For installation, a crane lifts a 945 kg palletizing robot by one lifting eye on top of its column. This piece gives the eye its thread.

- The column is a rectangular steel tube with 8 mm walls and 4 mm inside corner radii. A chain and a counterweight take up its middle, so only a corner is free.
- A 12 mm steel cap lies on the tube's end, directly above this piece.
- The eye has an M12 shank, 30 mm long, that passes through the cap. Its axis is 20 mm from both inner walls.
- The cap's own screws must not carry the lift.
- 60 a year.

The load should go from the eye straight into the tube's walls, so the lug is a block welded into the corner, touching two walls. With the eye 20 mm from each, a 40 mm square puts the thread in its middle.

The shank has 18 mm left below the cap. The lug is 20 mm thick, so all 18 mm engage, one and a half times the thread's diameter. The wall faces only touch the tube, so the welds carry the lift: one up each edge where the lug leaves a wall, over the full 20 mm, filling the corner's chamfer to a 4 mm throat. The robot's 9.3 kN over 2 x 20 x 4 mm is 58 MPa of shear in the welds, under half of the 136 MPa at which S235 yields in shear.

All four corners are chamfered by 4 mm. One clears the tube's inside radius, and the others make the piece fit whichever way it is turned. S235 welds readily to the column. The outline is laser-cut, and the thread is tapped after welding so that heat doesn't spoil it.

CAD program (build123d, mm):

```python
"""Eye lug."""

from build123d import *

CUT = Mode.SUBTRACT
COLUMN_WALL = 8
COLUMN_R = 12
LUG_T = 20
EYE_LUG, EYE = 40, dict(thread=12, shank=30, collar=30, hole=30, ring=10)  # the eye lifts the whole robot, by a lug in the tube's corner


def disc(d, *spots, mode=Mode.ADD):
    with Locations(*spots or [(0, 0)]):
        Circle(d / 2, mode=mode)


with BuildPart() as p:
    with BuildSketch() as s:
        Rectangle(EYE_LUG, EYE_LUG)
        chamfer(s.vertices(), COLUMN_R - COLUMN_WALL)  # clears the tube's corner
        disc(EYE["thread"], mode=CUT)
    extrude(amount=LUG_T)

result = p.part
```
